This is a servo's output: it takes 2.69 N m at stall from a 10-tooth pinion (module 0.5, 25 degrees, shift +0.25, 11 mm away) to a horn with a 25-tooth, 5.9 mm spline, 4 mm deep, and an M3 screw; it must be light, and 8,000 are needed a year. Heights are from the lower bearing's underside: 6 x 10 x 2.5 mm bearings lie at 0 (inner ring on a fixed post) and 12.2 mm, the driving teeth at 1.65 to 7.75 mm, and the spline's top at 20.4 mm. A potentiometer's slit blade, 2 mm thick, rises on the axis from 2.5 to 5.7 mm and must follow without play, and a 2.5 mm dowel, 6 mm long, stands at radius 5.5 mm, up to 9.55 mm; at mid-travel it lies opposite the pinion, in line with the blade's flats, and it meets stops 95 degrees either way. The case leaves 18.5 mm across and 9.02 mm from the axis to its cut corners, a 4.54 mm pinion turns 11 mm away up to 1.6 mm, and a 15.4 mm wheel passes there from 7.75 to 11.25 mm.

Gear, shaft and spline are one piece of 7075-T6, turned, milled and hobbed, so no joint between them can slip.

34 teeth with a shift of -0.25 fit the 11 mm centres and measure 17.75 mm over the tips, 0.14 mm clear of the case's corners. The face is 5.6 mm for 2.69 / 0.0085 = 316 N. The teeth are hard anodised, 0.025 mm thick, against wear by the hardened steel pinion; this takes 0.025 of their 0.04 mm backlash. The bearing seat, shaft, spline and holes are masked, as their sizes leave no room for it. The teeth start at 1.85 mm, above the small pinion. Below them a 12 mm skirt holds the lower bearing's outer ring in a 9.99 mm seat.

Above the teeth the shaft is 5.99 mm and passes the neighbouring wheel by 0.3 mm. A 6.4 mm collar under the upper bearing leaves 0.1 mm end play.

The spline's grooves have straight flanks and can be milled. With the M3 thread inside a 5.3 mm root, torsion at stall is about 100 MPa.

A slot 1.92 mm wide squeezes the slit blade by 0.08 mm. The dowel is pressed 3.9 mm deep, with 1 mm of metal to the tooth roots.

The model, in FreeCAD:

```python
"""Output gear, from the lower bearing's underside. LOW_BEARING_Z, TOP_BEARING_Z and SPLINE_TOP count from the servo's base, 25.9 below."""

import math
import FreeCAD as App
import Part
from FreeCAD import Vector

LEAD_IN, SMALL_LEAD_IN = 0.3, 0.15
SLOW_SHIFT, SLOW_BACKLASH, SLOW_ANGLE = 0.25, 0.04, 25
OUTPUT_WHEEL = 0.5, 34, -SLOW_SHIFT, SLOW_BACKLASH, SLOW_ANGLE  # module, count, shift, backlash, angle
OUTPUT_FACE = 5.6
BEARING_WIDTH = 2.5
LOW_BEARING_Z, TOP_BEARING_Z, BEARING_SEAT = 25.9, 38.1, 9.99  # seats to N7
JOURNAL_D, RELIEF_D, RELIEF_DEPTH = 5.99, 8.6, 0.2
SKIRT_D, SKIRT_HEIGHT, END_PLAY = 12, 1.85, 0.1
COLLAR_D, COLLAR_HEIGHT = 6.4, 0.5  # under the top bearing; the 15.4 mm wheel runs below it
SPLINE_TEETH, SPLINE_D, SPLINE_ROOT = 25, 5.9, 5.3  # standard 25-tooth servo horn spline, straight flanks in 90 degree grooves
SPLINE_LENGTH, SPLINE_RUN_OUT, SPLINE_TOP, SPLINE_CHAMFER = 4, 1.2, 46.3, 0.25
JOURNAL_TOP = SPLINE_TOP - SPLINE_LENGTH - SPLINE_RUN_OUT
HORN_SCREW, HORN_TAP_DRILL, HORN_THREAD, HORN_DRILLED, HORN_SINK = 3, 2.5, 5.5, 7.5, 3.6
SOCKET_LENGTH, SOCKET_WIDTH, SOCKET_DEPTH = 4.4, 1.92, 6  # it squeezes the potentiometer's slit blade by 0.08, so there is no lost motion
STOP_PIN_D = 2.5
STOP_PIN_R = 5.5
STOP_PIN_DEPTH = 3.9
STOP_PIN_DRILL, STOP_PIN_DRILLED, STOP_PIN_PRESS = 2.3, 4.4, 0.015


def polar(radius, angle, z=0):
    return Vector(radius * math.cos(angle), radius * math.sin(angle), z)


def toothed(module, count, shift, backlash, angle, z):
    """Involute teeth, one of them on +X, from root to tip, as a face at height z."""
    angle, pitch_r = math.radians(angle), module * count / 2
    base_r = pitch_r * math.cos(angle)
    outer_r = module * (count + 2 + 2 * shift) / 2
    inner_r = pitch_r - module * (1.25 - shift)
    thickness = module * (math.pi / 2 + 2 * shift * math.tan(angle)) - backlash

    def half(r):
        slope = math.acos(base_r / r)
        return thickness / (2 * pitch_r) + math.tan(angle) - angle - math.tan(slope) + slope

    def flank(middle, side):
        curve = Part.BSplineCurve()
        curve.interpolate([polar(r, middle + side * half(r), z) for r in radii])
        return curve.toShape()

    def arc(r, angles):
        return Part.Arc(*[polar(r, a, z) for a in angles]).toShape()

    radii = [inner_r + (outer_r - inner_r) * k / 4 for k in range(5)]
    step = 2 * math.pi / count
    edges = []
    for k in range(count):
        middle = k * step
        edges += [
            flank(middle, -1),
            arc(outer_r, [middle + side * half(outer_r) for side in (-1, 0, 1)]),
            flank(middle, 1),
            arc(inner_r, [middle + a for a in (half(inner_r), step / 2, step - half(inner_r))]),
        ]
    return Part.Face(Part.Wire(edges))


def serration(root_d, z):
    """A star of 90 degree grooves, one of them on +X."""
    half = math.pi / SPLINE_TEETH
    radii = root_d / 2, root_d / 2 / (math.cos(half) - math.sin(half))
    points = [polar(radii[k % 2], k * half, z) for k in range(2 * SPLINE_TEETH)]
    return Part.makePolygon(points + points[:1])


def rims(part, z, diameter):
    """The circular edges of that diameter at that height."""
    return [e for e in part.Edges if isinstance(e.Curve, Part.Circle)
            and abs(e.Curve.Center.z - z) < 1e-3 and abs(2 * e.Curve.Radius - diameter) < 1e-3]


def slot(length, width, depth):
    """An upright slot along X, from z = 0."""
    r = width / 2
    x = length / 2 - r
    outline = Part.Wire([
        Part.LineSegment(Vector(-x, -r, 0), Vector(x, -r, 0)).toShape(),
        Part.Arc(Vector(x, -r, 0), Vector(x + r, 0, 0), Vector(x, r, 0)).toShape(),
        Part.LineSegment(Vector(x, r, 0), Vector(-x, r, 0)).toShape(),
        Part.Arc(Vector(-x, r, 0), Vector(-x - r, 0, 0), Vector(-x, -r, 0)).toShape(),
    ])
    return Part.Face(outline).extrude(Vector(0, 0, depth))


top, journal_top, wheel_top = SPLINE_TOP - LOW_BEARING_Z, JOURNAL_TOP - LOW_BEARING_Z, SKIRT_HEIGHT + OUTPUT_FACE

spline = Part.makeCylinder(SPLINE_D / 2, top)
spline = spline.makeChamfer(SPLINE_CHAMFER, rims(spline, top, SPLINE_D))
sections = (top, SPLINE_ROOT), (top - SPLINE_LENGTH, SPLINE_ROOT), (journal_top, JOURNAL_D)
spline = spline.common(Part.makeLoft([serration(root_d, z) for z, root_d in sections], True, True))

journal = Part.makeCylinder(JOURNAL_D / 2, journal_top)
collar_top = TOP_BEARING_Z - END_PLAY - LOW_BEARING_Z
collar = Part.makeCylinder(COLLAR_D / 2, COLLAR_HEIGHT, Vector(0, 0, collar_top - COLLAR_HEIGHT))
skirt = Part.makeCylinder(SKIRT_D / 2, SKIRT_HEIGHT)
wheel = toothed(*OUTPUT_WHEEL, SKIRT_HEIGHT).extrude(Vector(0, 0, OUTPUT_FACE))
gear = journal.multiFuse([spline, collar, skirt, wheel]).removeSplitter()

# From below: seat of the lower bearing, and the potentiometer's socket
relief_top = BEARING_WIDTH + RELIEF_DEPTH
gear = gear.cut(Part.makeCylinder(BEARING_SEAT / 2, BEARING_WIDTH))
gear = gear.cut(Part.makeCylinder(RELIEF_D / 2, relief_top)).removeSplitter()
gear = gear.makeChamfer(LEAD_IN, rims(gear, 0, BEARING_SEAT))
gear = gear.cut(slot(SOCKET_LENGTH, SOCKET_WIDTH, SOCKET_DEPTH))
socket_rim = [e for e in gear.Edges if abs(e.CenterOfMass.z - relief_top) < 1e-3 and e.Length < SOCKET_LENGTH]
gear = gear.makeChamfer(LEAD_IN, socket_rim)

# From above: M3 for the horn screw, and the stop pin's hole
down = Vector(0, 0, -1)
horn = Vector(0, 0, top)
gear = gear.cut(Part.makeCone(HORN_SINK / 2, HORN_SCREW / 2, (HORN_SINK - HORN_SCREW) / 2, horn, down))
gear = gear.cut(Part.makeCylinder(HORN_SCREW / 2, HORN_THREAD, horn, down))
gear = gear.cut(Part.makeCylinder(HORN_TAP_DRILL / 2, HORN_DRILLED, horn, down))
stop_pin = Vector(-STOP_PIN_R, 0, wheel_top)
gear = gear.cut(Part.makeCylinder((STOP_PIN_D - STOP_PIN_PRESS) / 2, STOP_PIN_DEPTH, stop_pin, down))
gear = gear.cut(Part.makeCylinder(STOP_PIN_DRILL / 2, STOP_PIN_DRILLED, stop_pin, down))
gear = gear.makeChamfer(SMALL_LEAD_IN, rims(gear, wheel_top, STOP_PIN_D - STOP_PIN_PRESS))

result = gear
Part.show(result)
```
